- Carries the worm of a fire monitor's aiming drive, between a gearmotor and a hand knob.
- Places count from the middle of the mesh, plus toward the knob.
- Worm: 12.02 mm bore, −12 to +21, keyway for a 4 × 4 × 18 mm key.
- Ball bearing 6001: +21 to +29. It must hold the shaft both ways.
- Cover: 15.2 mm bore, +29.5 to +34.5, to be sealed with 2 mm O-ring cord.
- Bushing: 10.03 mm bore, −31 to −19.5. Behind it, to −37.5, a lip seal for a 10 mm shaft.
- Motor: 6 mm hexagon, its tip at −40. It slides in lengthwise.
- Knob: 8 mm bore, 5.8 mm deep from +36.5, with an M3 set screw at +39.5.
- Load: 3.6 N m and 790 N of thrust, either way.
- Grease, with some water.
- 800 a year.

Water can reach this shaft, so it is turned from 303 stainless, which also cuts freely.

Thrust both ways decides the layout. A 15 mm collar starts at +29, against the bearing. At the other end an M12 × 1 thread takes a thin nut, which clamps the worm and the bearing's inner ring against that collar. The bearing seat is 12.005 mm, a light press, while the worm's seat is 11.98 mm and slides. The collar also carries the O-ring, in a groove 3 mm wide with a 12 mm floor.

The tail is a 9.96 mm journal for bushing and lip seal. A hexagon socket, 6.2 mm across flats and 8 mm deep, is broached into its end, so the motor plugs in without a coupling. Across the socket's corners 1.4 mm of wall is left: 3.6 N m on about 140 mm³ gives 25 MPa. The key seat is 2.5 mm deep. A flat on the 8 mm end takes the knob's screw.

The model, in CadQuery:

```python
"""Worm shaft."""

from math import radians, tan
import cadquery as cq

GROOVE_W = 3
GROOVE_DROP = 3
BEARING_TIGHT = 0.005
WORM_HALF = 12
BEARING_Z = 21
BEARING_END = 29
SHAFT_D, JOURNAL_D, SHAFT_COLLAR, SHAFT_TAIL, SHAFT_TIP = 12, 10, 15, -47, 42
WORM_NUT = (18, 6)
KEY_W, KEY_L = 4, 18               # DIN 6885 A
SOCKET_AF, SOCKET_DEPTH = 6.2, 8   # takes the gearmotor's 6 mm hexagon
KNOB_Z = 36.5
KNOB_BORE = 8


def turned(points):
    """A turned piece from the corners (diameter, z) of its half section."""
    return (
        cq.Workplane("XZ")
        .polyline([(d / 2, z) for d, z in points])
        .close()
        .revolve(360, (0, 0, 0), (0, 1, 0))
    )


def band(d0, d1, z0, z1):
    return turned([(d0, z0), (d1, z0), (d1, z1), (d0, z1)])


def groove(d, z, drop=GROOVE_DROP):
    """An O-ring's groove or a thread's run-out in a diameter d, from z on."""
    return band(d - drop, d + 1, z, z + GROOVE_W)


SHAFT_THREAD, SHAFT_RELIEF = -WORM_HALF - WORM_NUT[1] - 0.5, (SHAFT_D - 1.6, -WORM_HALF - 1, -WORM_HALF + 1)
SHAFT_OUT = [
    (0, SHAFT_TAIL),
    (JOURNAL_D - 1.2, SHAFT_TAIL),
    (JOURNAL_D - 0.04, SHAFT_TAIL + 1.5),
    (JOURNAL_D - 0.04, SHAFT_THREAD),
    (SHAFT_D - 0.02 - 2 * 0.6, SHAFT_THREAD),
    (SHAFT_D - 0.02, SHAFT_THREAD + 0.6),
    (SHAFT_D - 0.02, BEARING_Z),
    (SHAFT_D + BEARING_TIGHT, BEARING_Z + 0.5),
    (SHAFT_D + BEARING_TIGHT, BEARING_END),
    (SHAFT_COLLAR - 2 * 0.3, BEARING_END),
    (SHAFT_COLLAR, BEARING_END + 0.3),
    (SHAFT_COLLAR, KNOB_Z - 0.5),
    (SHAFT_COLLAR - 2 * 0.5, KNOB_Z),
    (KNOB_BORE - 0.03, KNOB_Z),
    (KNOB_BORE - 0.03, SHAFT_TIP - 0.5),
    (KNOB_BORE - 0.03 - 2 * 0.5, SHAFT_TIP),
    (0, SHAFT_TIP),
]
SHAFT_SEAL = BEARING_END + 1.5     # where the O-ring's groove begins
SHAFT_FLAT, SHAFT_FLAT_START, KEYSEAT = KNOB_BORE / 2 - 0.8, KNOB_Z + 0.5, SHAFT_D / 2 - 2.5
PILOT_D, PILOT_END = 6, SHAFT_TAIL + SOCKET_DEPTH + 2
SOCKET_PILOT = [
    (0, SHAFT_TAIL),
    (PILOT_D + 1.6, SHAFT_TAIL),
    (PILOT_D, SHAFT_TAIL + 0.8),
    (PILOT_D, PILOT_END),
    (0, PILOT_END + PILOT_D / 2 / tan(radians(118 / 2))),  # the drill's point
]

socket = (
    cq.Workplane("XY", origin=(0, 0, SHAFT_TAIL))
    .polygon(6, SOCKET_AF, circumscribed=True)
    .extrude(SOCKET_DEPTH)
    .rotate((0, 0, 0), (0, 0, 1), 30)
)
keyway = (
    cq.Workplane("YZ", origin=(KEYSEAT, 0, 0))
    .slot2D(KEY_L, KEY_W, 90)
    .extrude(SHAFT_D)
)
flat = cq.Workplane("XY", origin=(SHAFT_FLAT, 0, SHAFT_FLAT_START)).box(4, 10, 10, centered=(False, True, False))

shaft = (
    turned(SHAFT_OUT)
    .cut(groove(SHAFT_COLLAR, SHAFT_SEAL))
    .cut(band(SHAFT_RELIEF[0], SHAFT_D + 1, *SHAFT_RELIEF[1:]))
    .cut(turned(SOCKET_PILOT))
    .cut(socket)
    .cut(keyway)
    .cut(flat)
)

result = shaft
```
